- Closes the back of a wafer dryer's bowl round the turning hub, without contact, and spreads purge nitrogen so that water stays out of the motor.
- Datum: shaft axis; z 0 on the back of the bowl's rear plate, forward positive. Millimetres.
- Bowl plate: 8 thick, bore 100, entered from behind; the joint must be watertight.
- Motor: front face at z −10, with a 112 recess 2 deep and a 42 bore. It holds this part against the bowl plate. An orifice at radius 35 gives 16 l/min.
- Motor mount: surrounds the part with a 113 bore.
- Hub, 2,000 rpm: neck 40; flange 90, its back at z 24, with a groove 3 deep between radii 27.8 and 35.2.
- Running gap: 0.7 everywhere.
- Up to 0.12 bar in the bowl; deionized water, 70 °C. No particles or ions.
- 120 a year.

Water has to be kept back by a gap and a gas flow, because a rubbing seal here would shed into the bowl. PVDF suits pure water, and the part is turned, then drilled.

- **Labyrinth:** a raised ring, 3 mm high between radii 28.5 and 34.5, stands in the hub's groove with 0.7 mm on every side. The bore is 41.4 mm round the 40 mm neck.
- **Centring:** a 111.4 mm flange sits in the motor's recess with 0.3 mm of play a side, so at least 0.4 mm remains at the hub. The 99.4 mm rim has the same play in the bowl plate. From 20 to 70 °C the PVDF outgrows the motor's aluminium recess by 0.5 mm across, and the bowl plate's steel bore by as much; with only 0.1 mm a side, both would jam by 0.3 mm.
- **Clamping:** the flange is 12 mm thick and fills the space between motor and bowl plate. 
- **Gas:** a 5 mm deep channel in the back collects it from the orifice. Two circles of eight 3 mm holes release it on either side of the ring.
- **Joint to the bowl:** a 3 mm O-ring, squeezed by 0.6 mm, seals in the 100 mm bore. With the rim against one side of the bore, 0.3 mm of squeeze remains opposite.

CAD program (CadQuery, mm):

```python
"""Labyrinth plate. z 0 lies on the motor's front face, 10 mm behind the back of the bowl's rear plate; forward is positive. Nitrogen passes from the plenum in its back through two circles of holes, either side of the raised ring."""

import cadquery as cq

GAS_WAY = 3
REAR_PLATE_Z = -322
REAR_PLATE_T = 8
MOUNT_T = 10
MOUNT_Z = REAR_PLATE_Z - REAR_PLATE_T
SEAL_BORE = 100
SEAL_FLANGE = 112
SEAL_PLAY = 0.3  # a side, for rim and flange: at 70 C the PVDF outgrows bowl plate and motor by 0.5 across
ROTOR_Z = -290
ROTOR_T = 8
HUB_Z = ROTOR_Z - ROTOR_T
HUB_D = 40
HUB_FLANGE_T = 8
MAZE_GAP, MAZE_IN, MAZE_OUT, MAZE_H = 0.7, 28.5, 34.5, 3  # the labyrinth's raised ring
PLENUM_IN, PLENUM_OUT, PLENUM_DEPTH, MAZE_HOLES = 23.5, 39.5, 5, 8
MOTOR_Z = MOUNT_Z - MOUNT_T
SEAL_RING_Z, SEAL_RING_ROOT, SEAL_SPIGOT = REAR_PLATE_Z - 3 - MOTOR_Z, 95.2, -2
GROOVE_W = {1: 1.5, 2: 2.6, 3: 4}  # ISO 3601-2 O-ring grooves, by cord


def groove(root, z, width):
    """A groove round the outside, down to the diameter root."""
    return cq.Workplane("XY", origin=(0, 0, z - width / 2)).circle(root / 2 + 4).circle(root / 2).extrude(width)


face, bore, rim, step = HUB_Z - HUB_FLANGE_T - MAZE_GAP - MOTOR_Z, HUB_D / 2 + MAZE_GAP, SEAL_BORE / 2 - SEAL_PLAY, SEAL_FLANGE / 2 - SEAL_PLAY
floor = SEAL_SPIGOT + PLENUM_DEPTH
piece = (
    cq.Workplane("XZ")
    .polyline([(bore, face), (MAZE_IN, face), (MAZE_IN, face + MAZE_H), (MAZE_OUT, face + MAZE_H), (MAZE_OUT, face), (rim - 1.5, face), (rim, face - 3),
               (rim, MOUNT_T), (step, MOUNT_T), (step, SEAL_SPIGOT + 0.5), (step - 0.5, SEAL_SPIGOT), (PLENUM_OUT, SEAL_SPIGOT), (PLENUM_OUT, floor),
               (PLENUM_IN, floor), (PLENUM_IN, SEAL_SPIGOT), (bore, SEAL_SPIGOT)])
    .close()
    .revolve(360, (0, 0), (0, 1))
    .cut(groove(SEAL_RING_ROOT, SEAL_RING_Z, GROOVE_W[3]))
)
for radius in (MAZE_IN - GAS_WAY, MAZE_OUT + GAS_WAY):
    holes = cq.Workplane("XY").polarArray(radius, 0, 360, MAZE_HOLES).circle(GAS_WAY / 2).extrude(face)
    piece = piece.cut(holes)

result = piece
```
